- Protects the encoder at the back of a servo motor from water jets and knocks, and carries its signal socket.
- Seat: the motor's flat rear face, which is the datum. A gasket and four shims, 1.2 thick as squeezed, lie between. Four M4 threads sit on a 124 circle at 45 degrees.
- Inside: a boss 72 across and 8 high, then the encoder, 44 across, ending at 37. Its 4 mm cable makes one loop of 40 radius round it.
- Socket: faces upwards, centred 30 behind the datum; flange 35 square, four M3 screws on a 27 square, body 23 across.
- Nothing may stand higher than 90 above the axis, the socket itself apart.
- 3,000 are needed each year.

The cable loop sets the size: 40 mm of radius plus half the cable needs 42, and a cup 110 mm across with 3 mm walls leaves about 51. It is 52 mm deep, which clears the encoder's end by some 13 mm.

A round cup has no flat place for the socket, so a hump 43 mm wide rises from it to 83 mm above the axis. It is cast 1.5 mm higher and milled flat, which removes the draft under the socket's gasket. The metal there is 7 to 8 mm thick, so the M3 threads, 5.5 mm deep, stay blind and let no water in.

Die-cast A380 gives cup, hump and four 5 mm ears in one shot, with 1 degree of draft outside, 2 on the ears and 1.5 inside. The ears stand outside the cup, so the screws don't pierce the sealed space.

CAD program (build123d, mm):

```python
"""Encoder cover. z = 0 is its open rim, 1.2 behind the motor's rear face; z points to the rear, and y up from the motor's axis."""

from math import cos, radians, sin, tan
from build123d import *

FRAME = 180
HALF = FRAME / 2
FLANGE_T = 18
HOUSING_L, MIDDLE_T, BRAKE_HOUSING_L, SHIELD_T = 171, 15, 54, 13
AT_MIDDLE = FLANGE_T + HOUSING_L
AT_BRAKE_HOUSING = AT_MIDDLE + MIDDLE_T
AT_SHIELD = AT_BRAKE_HOUSING + BRAKE_HOUSING_L
AT_COVER = AT_SHIELD + SHIELD_T
DRAFT = 1
CORE_DRAFT = 2
GASKET_SET = 1.2
AT_SIGNAL = 301
SIGNAL_SOCKET = dict(flange=35, pitch=27, screw=3, shell=30, height=19, body=23, pins=7)
COVER_D, COVER_L, COVER_WALL, HUMP_W, HUMP_H, HUMP_WALL = 110, 52, 3, 43, 83, 8
COVER_PCD = 124
EAR_D = 12
EAR_T = 5
SIGNAL_TAP = 5.5
LOW = (Align.CENTER, Align.CENTER, Align.MIN)
CUT = Mode.SUBTRACT


def slope(length, angle):
    return length * tan(radians(angle))


def polar(r, angle):
    return r * cos(radians(angle)), r * sin(radians(angle))


def circle_of(pcd, count, start=0):
    return [polar(pcd / 2, start + 360 * k / count) for k in range(count)]


def square_of(pitch):
    return [(a * pitch / 2, b * pitch / 2) for a in (-1, 1) for b in (-1, 1)]


def rod(d, start, end, at=((0, 0),), mode=Mode.ADD, plane=Plane.XY):
    with Locations(plane.offset(min(start, end))), Locations(*at):
        Cylinder(d / 2, abs(end - start), align=LOW, mode=mode)


def block(xs, ys, zs, mode=Mode.ADD):
    with Locations((sum(xs) / 2, sum(ys) / 2, sum(zs) / 2)):
        Box(*(abs(b - a) for a, b in (xs, ys, zs)), mode=mode)


def about(middle, size):
    return middle - size / 2, middle + size / 2


def tap_drill(d):
    return round(d - THREAD_PITCH[d], 1)


def drill_depth(d, thread):
    """Depth at full diameter of the core hole under a blind thread."""
    return thread + 1.6 * THREAD_PITCH[d]


def tapped(d, thread, at, plane):
    """Blind tapped holes that enter along the plane's normal."""
    core, depth = tap_drill(d), drill_depth(d, thread)
    rod(d, 0, thread, at, CUT, plane)
    rod(core, 0, depth, at, CUT, plane)
    with Locations(plane.offset(depth)), Locations(*at):
        Cone(core / 2, 0, slope(core / 2, 20), align=LOW, mode=CUT)


def from_top(height, z):
    """A plane at this height above the axis, whose normal points down to the axis."""
    return Plane((0, height, z), x_dir=(1, 0, 0), z_dir=(0, -1, 0))


THREAD_PITCH = {3: 0.5, 4: 0.7, 5: 0.8, 6: 1, 8: 1.25}
CLEARANCE = {3: 3.4, 4: 4.5, 5: 5.5, 6: 6.6}
COVER_SCREWS = circle_of(COVER_PCD, 4, 45)


def cover_section(inset=0, top=HUMP_H):
    """The encoder cover's outline: a round cup with a hump for the socket."""
    with BuildSketch() as sketch:
        Circle(COVER_D / 2 - inset)
        Rectangle(HUMP_W - 2 * inset, top, align=(Align.CENTER, Align.MIN))
        fillet(sketch.vertices().filter_by(lambda v: v.Y > 1), 3)
    return sketch.sketch


def cover_ears():
    with BuildSketch() as sketch:
        with PolarLocations(COVER_PCD / 2 - EAR_D / 3, 4, 45):
            SlotCenterToCenter(2 * EAR_D / 3, EAR_D)
    return sketch.sketch


SIGNAL_Z = AT_SIGNAL - AT_COVER - GASKET_SET
cast = False

with BuildPart() as cover:
    extrude(cover_section(top=HUMP_H + 1.5), COVER_L, taper=DRAFT)
    fillet(cover.edges().group_by(Axis.Z)[-1], 2)
    extrude(cover_ears(), EAR_T, taper=CORE_DRAFT)
    extrude(cover_section(COVER_WALL, HUMP_H - HUMP_WALL + 1), COVER_L - COVER_WALL, taper=1.5, mode=CUT)
    if not cast:
        block(about(0, FRAME), (HUMP_H, HALF), (0, COVER_L), CUT)
        pad = from_top(HUMP_H, SIGNAL_Z)
        rod(SIGNAL_SOCKET["body"] + 1, 0, 2 * HUMP_WALL, mode=CUT, plane=pad)
        tapped(3, SIGNAL_TAP, square_of(SIGNAL_SOCKET["pitch"]), pad)
        rod(CLEARANCE[4], 0, EAR_T, COVER_SCREWS, CUT)

result = cover.part
```
